We need the floor plate of a 0.7 kg quadcopter, 2,000 a year. Datum: x = 0 on the centreline, y = 0 midway between the rotors, nose at -y.

Four arm roots lie on its top face, under a second clamp plate. Their M3 x 10 screws come from below at (±9.3, -43.2), (±21.2, -36.1), (±17.4, -14.4) and (±16.6, -0.5), and must end 8.5 mm above your top face. M3 button-head screws for the electronics pass at (±10, -15.4) and (±10, -35.4). M2 screws hold uprights at (±13.8, -67.5), (±13.8, -54), (±8.7, 8) and (±10.25, 45.8). A video unit bolts to M2 squares of 20 and 25.5 mm centred on (0, 26.9).

The ground is 5 mm below your top face. A hard landing puts 100 N on a foot 92 mm from its arm's screws. It flies outdoors, and every gram counts.

The landing brings 100 x 92 = 9,200 N mm into the clamp, so I want a strong sheet: 7075-T6, 2.5 mm thick, milled in outline and anodised. That leaves 2.5 mm to the ground, and an M3 button head 1.65 mm high clears it by 0.85 mm.

A 10 mm arm screw that ends 8.5 mm above the top face has only 1.5 mm of plate over its head. So each arm screw gets a 6 mm recess, 1 mm deep. The M3 holes are 3.1 mm, close enough to locate the arms, with a small lead-in from below. The M2 holes are 2.2 mm.

To save weight, windows go through the nose, the clamp area and the video bay. Pockets from below leave a 0.8 mm floor. Apart from the recesses, rims and screw seats keep the full thickness, because the clamp load runs there. Both squares for the video unit are drilled, so either type bolts straight on.

The part in CadQuery (millimetres):

```python
"""Bottom plate."""

import cadquery as cq

MOTOR_X, MOTOR_Y = 67.5, 51.7
FRONT_SWEEP, REAR_SWEEP = -13, 49.5  # each arm's angle from the cross axis
BOTTOM_T = 2.5
ARM_T = 4
MIDDLE_T = 3
ARM_Z, BAY_H = 5, 20
MOTOR_Z = ARM_Z + ARM_T
DECK_Z = MOTOR_Z + MIDDLE_T
TOP_Z = DECK_Z + BAY_H
M2_CLEAR = 2.2
M3_CLOSE = 3.1
CORNER_R = 1.1  # of the bottom plate's windows
LEAD_IN = 0.3
FRONT_REACH, REAR_REACH = 53.6, 77.8  # motor to the middle of the two arm screws
ROOT_SCREWS = [(5, 4.8), (-5, -4.8)]
STACK_Y, STACK_SQUARE = -25.4, 20
CLAMP = [(22.5, -44.5), (25.8, -36), (22.7, -31), (22.7, -10), (20.5, 2.5)]
BOTTOM = [(9, -68), (12, -71.5), (17.2, -71.5), (17.2, -50), *CLAMP, (15.6, 6), (15.6, 46), (11.5, 52)]
NOSE_WINDOW = [(2.8, -45.3), (10.6, -48), (10.6, -60), (2.8, -56.3)]
BAY_WINDOW = [(2, 32), (7.5, 32), (7.5, 49.5), (2, 49.5)]
BAY_VENT = [(2, 11.5), (7, 11.5), (7, 20), (12, 20), (12, 29), (2, 29)]
VIDEO_SQUARES = (20, 25.5)  # the two standard patterns of video transmitters
CLAMP_VENTS = [[(5, -40), (6, -33)], [(17, -29), (17, -21)], [(6, -11.5), (13, -8), (11.5, -2.5)]]  # in both clamp plates
VENT_R = 2
ARM_POCKET_D = 6
ARM_POCKET_DEEP = 1
MID_POST = (8.7, 8)
REAR_POST = (10.25, 45.8)
VIDEO_Y = (MID_POST[1] + REAR_POST[1]) / 2  # the bay is 34.3 long between the standoffs and 15 high: it takes a video unit of 33.5 square
LONG_POST = TOP_Z - ARM_Z
POCKET_FLOOR, POCKET_R = 0.8, 1.6
NOSE_POCKET = [(10, -66.5), (11.8, -64.7), (15.5, -64.7), (15.5, -61), (9.5, -61), (2, -57.5)]
REAR_SEATS = [(6, -19.5), (6, -7), (20.5, -10.5), (19.8, -5)]  # round the rear arm's screws, in both clamp plates
CLAMP_POCKET = [(20.5, -31.4), (20.5, -18.5), *REAR_SEATS, (11.5, -5), (8, -3)]
BAY_POCKET = [(10, -0.5), (10, 3.5), (5.5, 4.5), (5.5, 25), (13.6, 25), (13.6, 34), (5.5, 34), (5.5, 48)]
XT_FLANGE_T = 3
SHORT_POST = LONG_POST - XT_FLANGE_T
CAGE_X = SHORT_POST / 2
CHEEK_T = 3.6
FOOT_SCREW_Y = (-67.5, -54)
SIDES = (1, -1)


def both(half):
    """A symmetric outline from its +x half."""
    return [*half, *[(-x, y) for x, y in reversed(half)]]


def pair(point):
    return [(side * point[0], point[1]) for side in SIDES]


def square(pitch, y):
    return [(a * pitch / 2, y + b * pitch / 2) for a in SIDES for b in SIDES]


def slab(points, radius, height):
    """A flat body through the points, with its corners rounded."""
    return cq.Workplane("XY").polyline(points).close().extrude(height).edges("|Z").fillet(radius)


def motor_place(side, sweep):
    """The motor's foot, with +x along the arm toward the body."""
    y = MOTOR_Y if sweep > 0 else -MOTOR_Y
    return cq.Location((side * MOTOR_X, y, MOTOR_Z), (0, 0, 180 + sweep if side > 0 else -sweep))


ARMS = [(FRONT_SWEEP, FRONT_REACH), (REAR_SWEEP, REAR_REACH)]
ARM_SCREWS = [
    spot
    for sweep, reach in ARMS
    for x, y in ROOT_SCREWS
    for spot in pair((motor_place(1, sweep) * cq.Location((reach + x, y, 0))).toTuple()[0])
]
STACK_SCREWS = square(STACK_SQUARE, STACK_Y)
FOOT_SCREWS = [spot for y in FOOT_SCREW_Y for spot in pair((CAGE_X + CHEEK_T / 2, y))]
FLOOR_SCREWS = FOOT_SCREWS + pair(MID_POST) + pair(REAR_POST)
VIDEO_HOLES = [spot for pitch in VIDEO_SQUARES for spot in square(pitch, VIDEO_Y)]


def from_below(z=0):
    return cq.Workplane("back", origin=(0, 0, z))


plate = slab(both(BOTTOM), 2, BOTTOM_T)
for window in (NOSE_WINDOW, BAY_WINDOW, BAY_VENT):
    opening = slab(window, CORNER_R, BOTTOM_T)
    plate = plate.cut(opening).cut(opening.mirror("YZ"))
for vent in CLAMP_VENTS:
    plate = plate.cut(slab(both(vent), VENT_R, BOTTOM_T))
for pocket in (NOSE_POCKET, CLAMP_POCKET, BAY_POCKET):
    plate = plate.cut(slab(both(pocket), POCKET_R, BOTTOM_T - POCKET_FLOOR))

result = (
    plate.copyWorkplane(from_below())
    .pushPoints(ARM_SCREWS)
    .hole(ARM_POCKET_D, ARM_POCKET_DEEP)
    .copyWorkplane(from_below(ARM_POCKET_DEEP))
    .pushPoints(ARM_SCREWS)
    .cskHole(M3_CLOSE, M3_CLOSE + 2 * LEAD_IN, 90)
    .copyWorkplane(from_below())
    .pushPoints(STACK_SCREWS)
    .cskHole(M3_CLOSE, M3_CLOSE + 2 * LEAD_IN, 90)
    .copyWorkplane(cq.Workplane("XY", origin=(0, 0, BOTTOM_T)))
    .pushPoints(FLOOR_SCREWS + VIDEO_HOLES)
    .hole(M2_CLEAR)
)
```
